The underside of a drone's left inner wing panel needs a smooth, weatherproof cover. It runs from y 529 to y 1500, measured from the centreline. With x aft from the nose, it reaches from x 1240 to 1794 at the inner end and from x 1273 to 1728 at the outer end, and follows the lower side of a NACA 2415 section.

It meets the upper cover at the chord plane, along both the leading and trailing edges. Rigid foam and ribs lie behind it and are glued to nearly all of it; tube spars take the wing's bending. At y 1012, four 18 mm spacers for a boom pass through at x 1310, 1340, 1635 and 1665, and a 22 mm connector at x 1500. They must not load the cover. Air pressure reaches 2.1 kPa, in sun, rain and -20 to 50 °C. Volume: 40 a year, at the lowest mass.

With foam glued behind nearly all of it, this skin never spans a wide gap, so it can be very thin. I use 0.75 mm polycarbonate, vacuum-formed over a plug, drilled and painted. Carbon cloth would be stiffer, but each skin would then take a lay-up and a cure by hand.

The skin wraps down from the chord plane at the nose. At the back it turns up in a 30° bevel to the same plane. That gives the thin trailing edge a small lip to meet the upper skin, with 0.09 mm left on each side of the seam for glue.

The spacers get 19 mm holes and the connector a 27 mm hole. The boom's load therefore goes past the skin into the structure, and there is room to pass the skin over the wing's half of the connector. There are no other openings on this side. Left open, these five would let rain in through the ring round each part, 0.5 mm wide at the spacers and 2.5 mm at the connector. I seal the rings with soft neutral-cure silicone, of the alkoxy kind that doesn't crack polycarbonate; it is too soft to load the skin.

The boom hides the rings once it is on, so the silicone is laid just before the boom is lifted into place. A 3 mm bead goes round each spacer, with its middle where the skin will be, and is pressed into its ring as the boom comes home. The connector's ring is filled round the half that is already fixed in the wing, clear of the contacts. All five seals are renewed whenever the boom comes off.

The model, in CadQuery:

```python
"""Left inner bottom skin.

x runs aft from the nose and z up from the chord plane; y is negative on the left, so the skin lies between y -1500 and -529.
"""

import math
import cadquery as cq

BOND, RIM = 0.15, 0.09  # glue line inside a shell, and at each of two rims that meet
DRAFT = math.tan(math.radians(2.5))  # of formed shells at their rim
SPACER_D = 18
LEAD_X, LEAD_SWEEP, TRAIL_X, TRAIL_SWEEP = 1222, 0.034, 1830, -0.068
WING_FOIL = (0.15, 0.02)  # thickness and camber: NACA 2415
SKIN = 0.75
EDGE, BEVEL = 1.8, math.tan(math.radians(30))  # half of a trailing edge, and its slope to the seam
ROOT_Y = 529
BREAK_Y = 1500
PLUG_X = 1500
BOOM_PLUG_D = 22
BOOM_BOLTS = (1310, 1340, 1635, 1665)
BOOM_Y = 1012


def solve(function, low, high):
    """Where the function passes through zero."""
    rising = function(high) > function(low)
    for _ in range(36):
        middle = (low + high) / 2
        low, high = (low, middle) if (function(middle) > 0) == rising else (middle, high)
    return middle


def steps(start, end, count):
    return [start + (end - start) * k / count for k in range(count + 1)]


def naca(foil, u):
    """Height of the lower side of a four-digit section of chord 1."""
    s = u * u
    camber = s * (0.8 - s) / 0.16 if s < 0.4 else (0.2 + 0.8 * s - s * s) / 0.36
    return foil[1] * camber - 5 * foil[0] * (0.2969 * u - 0.126 * s - 0.3516 * s ** 2 + 0.2843 * s ** 3 - 0.1036 * s ** 4)


def surface(y, u):
    """A point of the wing's underside, as x + z * 1j, at a distance y from the middle of the aircraft."""
    lead, trail = LEAD_X + LEAD_SWEEP * y, TRAIL_X + TRAIL_SWEEP * y
    return complex(lead + (trail - lead) * u * u, (trail - lead) * naca(WING_FOIL, u) - EDGE * u * u)


def inset(y, u, wall):
    """The point of the section at y that lies a wall's thickness under the surface."""
    point, e = surface(y, u), 1e-4
    along = surface(y, u + e) - surface(y, u - e)
    inward = 1j * along / abs(along)
    slope = ((surface(y + e, u) - point) / inward).real / e
    return point + inward * wall * math.hypot(1, slope)


def section(y, depth, foot):
    """The wire of the lower half at y, a depth under its skin."""
    edge = TRAIL_X + TRAIL_SWEEP * y - depth * math.hypot(1 / BEVEL, 1, TRAIL_SWEEP)

    def past_bevel(u):
        p = inset(y, u, depth)
        return p.real - edge - p.imag / BEVEL

    last = solve(past_bevel, 0.8, 1.02)
    points = [inset(y, u, depth) for u in steps(0, last, 18)]
    return (
        cq.Workplane("XZ", origin=(0, -y, 0))
        .spline([(p.real, p.imag) for p in points], parameters=list(range(len(points))))
        .lineTo(edge + foot / BEVEL, foot)
        .lineTo(points[0].real - 2 * DRAFT * foot, foot)
        .close()
        .val()
    )


def half_foil(places, depth=0, foot=6):
    """The lower half of the wing, a depth under its skin, with a bevelled trailing edge and a drafted foot past the chord plane."""
    return cq.Workplane(obj=cq.Solid.makeLoft([section(y, depth, foot) for y in places], True))


start, end = ROOT_Y + BOND, BREAK_Y - BOND

span = cq.Workplane("XY", origin=(1000, -end, -100)).box(1000, end - start, 100 - RIM, centered=False)

# the rings left round spacers and connector are sealed with silicone
result = (
    half_foil((start - 5, end + 5))
    .intersect(span)
    .cut(half_foil((start - 10, end + 10), SKIN, foot=10))
    .pushPoints([(x, -BOOM_Y) for x in BOOM_BOLTS])
    .hole(SPACER_D + 1)
    .pushPoints([(PLUG_X, -BOOM_Y)])
    .hole(BOOM_PLUG_D + 5)
)
```
